- Links the armature of a safety relay to four contact leaves, so that one welded contact blocks all the others.
- x from the coil end, y up from the board, z from the middle; positions at rest.
- The armature's knuckle, 1.1 mm long and 3 mm wide, stands at x 16.72, y 22.5, and pushes toward +x with up to 1.6 N. The card travels 1.5 mm.
- Leaf tips, 0.2 x 1.6 mm, at y 21.7: x 22.72 (z -3.05), 25.21 (z 3.05) and 34.41 (z ±3.05). They tilt by a few degrees. Their rivets reach up to y 21.0.
- A return spring, 4 mm wide, presses toward the coil at x 29.5, y 22.7.
- It rides on a wall 0.85 mm thick with its top at y 21.95. From x 27.9 on, the fixed walls that cross or flank this one reach up to y 20.4. The ceiling is at y 23.
- From x 36 on, a fixed rib 1.1 mm thick stands in the middle.
- The leaves may reach 120 °C.
- 1,000,000 a year.

Slot positions decide when each contact opens and closes, next to hot leaves. PPS-GF40 stays stiff and true there, and moulds precisely.

The card is a plate 0.85 mm thick, which leaves 0.15 mm under the ceiling. Each leaf passes a slot that narrows to 0.28 mm at y 21.7. That is 0.08 mm of play, yet the leaf can tilt, because the slot flares 10 degrees above the waist. Below, it opens into a funnel that catches the tip in assembly. The mould halves meet at the waist.

Pads carry the slots down to y 21.2, so the grip is just above the rivets. The knuckle pushes on the plate's edge, and a cheek of the same depth stiffens that edge from below.

Two pairs of keels straddle the wall with 0.05 mm a side. They guide the card and lengthen the air path between the contacts on either side.

The far end is slotted 1.5 mm wide, to pass the fixed rib as the card moves out.

The model, in CadQuery:

```python
"""Card."""

import cadquery as cq
from math import acos, atan2, cos, degrees, hypot, radians, sin, tan

wall = 0.85  # of the glass-filled mouldings
play = 0.05
ramp = 0.4  # lead-ins for the springs
length = 40
height = 24
pin_gaps = (13.97, 5.08, 11.43, 5.08)
pin_x = [(length - sum(pin_gaps)) / 2 + sum(pin_gaps[:i]) for i in range(len(pin_gaps) + 1)]
pin_t = 0.5
middle_top = 20.4
rail_end = 35.8
fork_half = 1.45
fork_play = 0.1
rib_half = 0.55
pivot_x = 15.7
yoke_t = 1.21
plate_half = 6.8
plate_gap = 2.7
shim_t = 0.25
rest_shim_t = 0.15
arm_length = 10
arm_half = 1.5
knuckle_x = 1.9
knuckle_w = 1.1
knuckle_play = 0.1
leaf_t = 0.2
lane_z = 3.05
root_y = 7.2
reach = 12.7
moving_lean, fixed_lean = 2.1, 1
rivet_h = 0.8
pair_gap = leaf_t + 2 * rivet_h + reach * (sin(radians(moving_lean)) + sin(radians(fixed_lean)))
first_upright = 23.6
cranks = {"long": (pin_x[1], first_upright, 2.75), "middle": (pin_x[2], first_upright + pair_gap, 2.5),
          "short": (pin_x[3], pin_x[4] - pair_gap, 2.9), "straight": (pin_x[4], pin_x[4], 0)}
leaf_x = {kind: upright - (pin_t + leaf_t) / 2 for kind, (_, upright, _) in cranks.items()}
NEAR, FAR = 1, -1
poles = [(NEAR, "middle", "long"), (FAR, "long", "middle"), (NEAR, "short", "straight"), (FAR, "short", "straight")]
card_y, card_x, card_half, nose_half = (22, 22.85), (21.2, 35.7), 5.05, 2.5
slot_w, slot_l, slot_y, slot_flare = 0.28, 2.1, 21.7, 10  # waisted, so that a leaf can tilt with little play
pad_w, pad_y, pad_z, cheek_t = 2.2, 21.2, 4.9, 0.8  # pads grip the leaves close above their rivets
keel_x, spare_w = ((20.9, 28.4), (31.5, card_x[1])), 0.6
return_x, return_t, return_w, return_lean, return_length = 30.9, 0.1, 4, 5, 15.6
return_slot, return_waist = 1, 22.3


def swing(face):
    """The armature's tilt at which a pole face, so far from its middle, meets the yoke."""
    return degrees(acos(yoke_t / 2 / hypot(face, plate_half)) - atan2(plate_half, face))


rest_angle, work_angle = swing(plate_gap / 2 - rest_shim_t), swing(plate_gap / 2 - shim_t)
knuckle, knuckle_operated = (pivot_x + knuckle_x * cos(radians(a)) - arm_length * sin(radians(a))
                             for a in (rest_angle, -work_angle))
stroke = knuckle_operated - knuckle - knuckle_play  # of the card


def across(half):
    return -half, half


def block(xs, ys, zs):
    """A box between two x, two y and two z."""
    (x0, x1), (y0, y1), (z0, z1) = sorted(xs), sorted(ys), sorted(zs)
    return cq.Workplane("XY", origin=(x0, y0, z0)).box(x1 - x0, y1 - y0, z1 - z0, centered=False)


def along(lean, distance):
    """The point so far up a leaf that leans toward the coil."""
    return -distance * sin(radians(lean)), distance * cos(radians(lean))


def funnel(x, z, w, l, waist, flare=0):
    """An opening through the card, w by l, with a lead-in below its waist and a flare above."""
    mouth, top = w / 2 + ramp, w / 2 + (height - waist) * tan(radians(flare))
    edge = [(mouth, waist - slot_y + pad_y), (w / 2, waist), (top, height)]
    return (
        cq.Workplane("XY", origin=(x, 0, z))
        .polyline(edge + [(-u, y) for u, y in reversed(edge)])
        .close()
        .extrude(l / 2, both=True)
    )


def slot_places():
    """At rest the card holds all four leaves toward the coil."""
    offset_x = along(moving_lean, slot_y - root_y)[0] + (leaf_t - slot_w) / 2
    return [(leaf_x[moving] + offset_x, side * lane_z) for side, moving, _ in poles]


return_tip = return_x + along(return_lean, return_length)[0]


def make_card():
    bottom, top = card_y
    left, right = knuckle - knuckle_w / 2, knuckle + knuckle_w / 2 + knuckle_play
    groove = wall / 2 + play
    places = slot_places()

    card = block(card_x, card_y, across(card_half))
    card = card.union(block((left - wall, card_x[1]), card_y, across(nose_half)))
    spare_x = places[1][0]  # a spare slot
    card = card.cut(block((spare_x - spare_w / 2, spare_x + spare_w / 2), card_y,
                          (lane_z - slot_l / 2, lane_z + slot_l / 2)))

    # pads for the leaves, and a cheek for the knuckle
    for x, z in places:
        card = card.union(block((x - pad_w / 2, x + pad_w / 2), (pad_y, bottom),
                                [z / lane_z * out for out in (wall, pad_z)]))
    card = card.union(block((right, right + cheek_t), (pad_y, bottom), across(nose_half)))

    # two keels straddle the middle wall: they guide the card and part the poles
    for xs in keel_x:
        for way in (-1, 1):
            card = card.union(block(xs, (middle_top + play, bottom), (way * groove, way * fork_half)))

    # room for the cover's rib
    card = card.cut(block((rail_end - stroke - play, length), (0, height), across(rib_half + 2 * fork_play)))

    for x, z in places:
        card = card.cut(funnel(x, z, slot_w, slot_l, slot_y, slot_flare))
    card = card.cut(funnel((left + right) / 2, 0, right - left, 2 * (arm_half + 3 * play), slot_y))
    return card.cut(funnel(return_tip + (return_slot - return_t) / 2, 0, return_slot, return_w + ramp, return_waist))


result = make_card()
```
